An angle bracket of a floor plate and an upright carries a linear axis that leans forward with 20 N m. Two gussets behind the upright share this and keep the corner square. Datum: the corner where the upright's rear face meets the plate; y backward, z up.

- Upright: 100.5 high, with holes for M5 at z = 25 and 75.
- Floor plate: reaches 52 mm back, with holes for M5 from below at y = 13 and 38.
- A sheet tray lies on top of the upright and may rest on the gusset.
- Two sheet straps that carry cable chains are screwed to the outer side of the left gusset, with M4: one at y = 20 and 44, z = 31, the other at y = 22 and 38, z = 77. They load it with about 20 N each.
- Any gusset must fit either side.
- 600 a year.

A triangle would be the usual gusset, but here it has no metal where the straps go. On a line from 50 mm back at the foot to the top of the upright, only 12 mm is left at z = 77, and the holes there lie 22 and 38 mm back. So it is a full rectangle, 50 × 100.5 mm.

It is 12 mm thick, which leaves 3.5 mm beside the M5 threads in its edges. They are 11.5 mm deep. The four M4 threads go right through, so one piece serves left and right.

Each gusset takes 10 N m. Lifted about its front edge, the rear foot screw carries at most 10,000 / 38 = 263 N, or 19 N/mm². Strength is no issue; squareness is. The piece is milled from 6061-T6, with both seating edges cut in one holding, because any error there tilts the axis.

The part in FreeCAD (millimetres):

```python
"""Gusset."""

import math
import FreeCAD as App
import Part
from FreeCAD import Vector

UP, DOWN, BACK, RIGHT = Vector(0, 0, 1), Vector(0, 0, -1), Vector(-1, 0, 0), Vector(0, -1, 0)
PITCH = {3: 0.5, 4: 0.7, 5: 0.8, 6: 1.0}
DRILL_POINT = 140
Y_HALF = 50
Y_GAP = 0.5  # Y hangs on its dowels, clear of the adapter plate
UPRIGHT_HEIGHT = Y_GAP + 2 * Y_HALF
GUSSET = 12
GUSSET_LENGTH = 50
GUSSET_BOLTS, GUSSET_FOOT_BOLTS, GUSSET_ARM_BOLTS = (25, 75), (13, 38), ((20, 31), (44, 31))
GUSSET_ANCHOR_BOLTS = ((22, 77), (38, 77))


def on(way, points):
    return [App.Placement(Vector(*point), App.Rotation(UP, way)) for point in points]


GUSSET_FRONT_HOLES = on(RIGHT, [(0, 0, z) for z in GUSSET_BOLTS])
GUSSET_FOOT_HOLES = on(DOWN, [(0, y, 0) for y in GUSSET_FOOT_BOLTS])
GUSSET_ARM_HOLES, GUSSET_ANCHOR_HOLES = (on(BACK, [(-GUSSET / 2, y, z) for y, z in bolts]) for bolts in (GUSSET_ARM_BOLTS, GUSSET_ANCHOR_BOLTS))


def holes(piece, places, profile):
    """Round holes through (diameter, depth)."""
    corners = [Vector(0, 0, 0)] + [Vector(d / 2, 0, -depth) for d, depth in profile]
    if profile[-1][0]:
        corners.append(Vector(0, 0, -profile[-1][1]))
    outline = Part.makePolygon(corners + corners[:1])
    cutter = Part.Face(outline).revolve(Vector(0, 0, 0), UP, 360)
    return piece.cut([cutter.transformed(place.toMatrix()) for place in places])


def drill_point(d, depth):
    return [(d, depth), (0, depth + d / 2 / math.tan(math.radians(DRILL_POINT / 2)))]


def drilled(piece, places, d, depth):
    return holes(piece, places, [(d, 0), (d, depth)])


def tapped(piece, places, size, depth):
    """A blind thread, drilled three pitches deeper."""
    core = size - PITCH[size]
    return holes(piece, places, [(size, 0), (size, depth), (core, depth), *drill_point(core, depth + 3 * PITCH[size])])


piece = Part.makeBox(GUSSET, GUSSET_LENGTH, UPRIGHT_HEIGHT, Vector(-GUSSET / 2, 0, 0))
piece = tapped(piece, GUSSET_FRONT_HOLES + GUSSET_FOOT_HOLES, 5, 11.5)
piece = drilled(piece, GUSSET_ARM_HOLES + GUSSET_ANCHOR_HOLES, 4, GUSSET)

result = piece
Part.show(result)
```
